The last spur gear of a robot's wrist drive turns a hollow 40 mm shaft and also passes a nut's clamping force on to the shaft's bearing. From the nut's face, the bearing's inner ring begins at 29 mm, a 6 mm key 12 mm long is centred at 10 mm, a housing boss begins at 23 mm, and just before the bearing the lugs of its retaining ring reach in to 50 mm diameter. The driving gear has 33 teeth of module 2, lies from −3 to 21 mm with its axis 76 mm away, and brings up to 36 N m at 1,870 rpm, in grease, two shifts a day; yearly need is 400.

With 76 mm between axes and module 2, the wheel gets 76 − 33 = 43 teeth, 90 mm over the tips. I make them 18 mm wide and centre them on the driving gear, which leaves 5 mm to the housing boss. The force is 36 / 0.043 = 840 N, modest for case-hardened 16MnCr5.

A slim hub fills the rest of the 29 mm and presses on the bearing's inner ring. It is 48 mm across, so it turns inside the retaining ring's lugs with about 1 mm to spare. The keyway is broached right through and leaves only 1.0 mm of hub wall at its corners, and a sliver of 0.2 mm at the end face, where the hub is chamfered. I accept the thin wall, because the key sits wholly under the teeth and the hub carries clamping force alone. But it must stay tough, and a hard case from both sides would meet in it.

The blank is turned, broached and hobbed, and the sliver at the hub's end is filed off. Hub and bore are masked against carburizing, the wheel is then hardened, and flanks and bore are ground.

CAD program (CadQuery, mm):

```python
"""J4 wheel."""

import math
import cadquery as cq

TOOTH_PLAY = 0.08
J4_MODULE = 2
J4_WHEEL_Z = 43
J4_WHEEL_X = -99
J4_WHEEL_W = 18
STUB_BEARING = (40, 62, 12)
REAR_BEARING_X = -70
LEAD_IN = 0.8


def polar(r, angle):
    return r * math.cos(math.radians(angle)), r * math.sin(math.radians(angle))


def spur(module, teeth, backlash=TOOTH_PLAY, tall=1):
    """Involute teeth of 20 degrees, the first on +x; tall is their addendum in modules."""
    pitch, angle = module * teeth / 2, math.radians(20)
    base, root, tip = pitch * math.cos(angle), pitch - 1.25 * module, pitch + tall * module
    start = max(base, root)
    middle = (start + tip) / 2

    def involute(a):
        return math.tan(a) - a

    def half(r):
        return math.degrees((math.pi * module / 2 - backlash) / 2 / pitch
                            + involute(angle) - involute(math.acos(min(base / r, 1))))

    sketch = cq.Workplane("XY")
    for k in range(teeth):
        def flank(r, way):
            return polar(r, 360 * k / teeth + way * half(r))

        sketch = sketch.lineTo(*flank(start, -1)) if k else sketch.moveTo(*flank(start, -1))
        sketch = (
            sketch.threePointArc(flank(middle, -1), flank(tip, -1))
            .lineTo(*flank(tip, 1))
            .threePointArc(flank(middle, 1), flank(start, 1))
        )
    return sketch.close()


STUB_D, J4_WHEEL_L = STUB_BEARING[0], REAR_BEARING_X - J4_WHEEL_X
HUB_D = 48
STUB_KEY = (6, 2.8)

# The blank stands 1 mm proud of the tooth tips, with its chamfer enlarged to leave the lead-in on them
tip = J4_MODULE * (J4_WHEEL_Z + 2) / 2
blank = cq.Workplane("XY").circle(tip + 1).extrude(J4_WHEEL_W).edges("%CIRCLE").chamfer(LEAD_IN + 1)
hub = cq.Workplane("XY").circle(HUB_D / 2).extrude(J4_WHEEL_L).faces(">Z").edges().chamfer(LEAD_IN)

wheel = (
    blank.union(hub)
    .faces(">Z").workplane(origin=(0, 0, 0))
    .hole(STUB_D)
    .edges(cq.selectors.RadiusNthSelector(0))
    .chamfer(LEAD_IN)
)

gaps = (
    cq.Workplane("XY")
    .circle(J4_MODULE * (J4_WHEEL_Z + 6) / 2)
    .extrude(J4_WHEEL_W)
    .cut(spur(J4_MODULE, J4_WHEEL_Z).extrude(J4_WHEEL_W))
)

# A DIN 6885 keyway (width, depth) on the +x side of the bore
reach = STUB_D / 2 + STUB_KEY[1]
keyway = cq.Workplane("XY").center(reach / 2, 0).rect(reach, STUB_KEY[0]).extrude(J4_WHEEL_L)

result = wheel.cut(gaps).cut(keyway)
```
